Driving a gripper, this piston moves 12.7 mm in a polished, hard anodised 44.45 mm bore, at up to 10 bar on either side. From the bore's flat floor, the gland's stop, a 26 mm boss, stands at 28.7 mm, and air enters through 2.5 mm drillings centred at 2.3 and 30.2 mm, which the seal must not cross. A steel rod of 12.62 mm is fixed on the axis; its end stands 10 mm above the floor when the piston is drawn back, with an M6 thread 10.5 mm deep and an O-ring in a groove 3 mm from the end, and off-centre loads press the piston sideways with up to 800 N. Plan on 500 a year.

Between floor and stop there are 28.7 mm; less the stroke, the piston is 16 mm long. It is turned from 6061-T6, with lands, grooves and rod socket in one chucking so that they share an axis.

Aluminium lands must not rub on the bore, so they are 43.8 mm across. A split acetal ring, 6.35 mm wide, stands 0.3 mm proud of them and takes the 800 N at 800 / (44.4 × 6.35) = 2.8 MPa. It lies behind the seal, as far as it can from the rod's front bearing.

The four-lobed seal has a groove 39.8 mm across, for 11% squeeze, and stays between the air drillings over the whole stroke. A 26 mm boss, 2.5 mm high, meets the floor and leaves a ring of room for incoming air.

The rod sits 6 mm deep in a socket with a lead-in for its O-ring. An M6 screw, its head sunk from the rear, clamps it through a 3.5 mm web.

CAD program (OpenSCAD, mm):

```openscad
// Piston.

$fn = 96;

EDGE = 0.4;  // broken edge
LEAD = 0.5;  // lead-in of holes and pilots
SEAL_LEAD = 1;  // lead-in that a seal passes: length
SEAL_SLOPE = 30;  // and angle to the axis
CLEAR = 6.6;  // ISO 273 clearance hole for M6
HEAD_BORE_D = 11;  // counterbore for an ISO 4762 M6 head
HEAD_BORE_H = 6.5;
BORE = 44.45;
PISTON_GROOVE = [39.8, 3];  // bottom diameter, width
GUIDE_GROOVE = [41.25, 6.6];
PISTON_D = 43.8;  // the guide ring stands 0.3 proud of the lands
PISTON_H = 16;
BOSS_D = 26;  // stop faces of piston and gland, with room for air round them
BOSS_H = 2.5;
PISTON_SEAL_Z = 13.2;
GUIDE_Z = 7.1;  // the guide ring lies behind the seal, as far from the rod bush as it can
SOCKET_H = 6;
ROD_BORE = 12.7;
SEAL_RISE = SEAL_LEAD * tan(SEAL_SLOPE);

r = PISTON_D / 2;
boss = BOSS_D / 2;
socket = ROD_BORE / 2;
hole = CLEAR / 2;
head = HEAD_BORE_D / 2;

// Half the section of the piston, through corners given as radius and height.
module half_section() {
    polygon([
        [head + EDGE, 0],
        [boss - EDGE, 0],
        [boss, EDGE],
        [boss, BOSS_H],
        [r - LEAD, BOSS_H],
        [r, BOSS_H + LEAD],
        [r, PISTON_H - LEAD],
        [r - LEAD, PISTON_H],
        [socket + SEAL_RISE, PISTON_H],
        [socket, PISTON_H - SEAL_LEAD],
        [socket, PISTON_H - SOCKET_H],
        [hole, PISTON_H - SOCKET_H],
        [hole, HEAD_BORE_H],
        [head, HEAD_BORE_H],
        [head, EDGE]
    ]);
}

// Section of a square groove whose middle is at z.
module groove(mouth_d, bottom_d, width, z) {
    translate([bottom_d / 2, z - width / 2])
        square([(mouth_d - bottom_d) / 2, width]);
}

module piston() {
    rotate_extrude()
        difference() {
            half_section();
            groove(BORE, PISTON_GROOVE[0], PISTON_GROOVE[1], PISTON_SEAL_Z);
            groove(BORE, GUIDE_GROOVE[0], GUIDE_GROOVE[1], GUIDE_Z);
        }
}

piston();
```
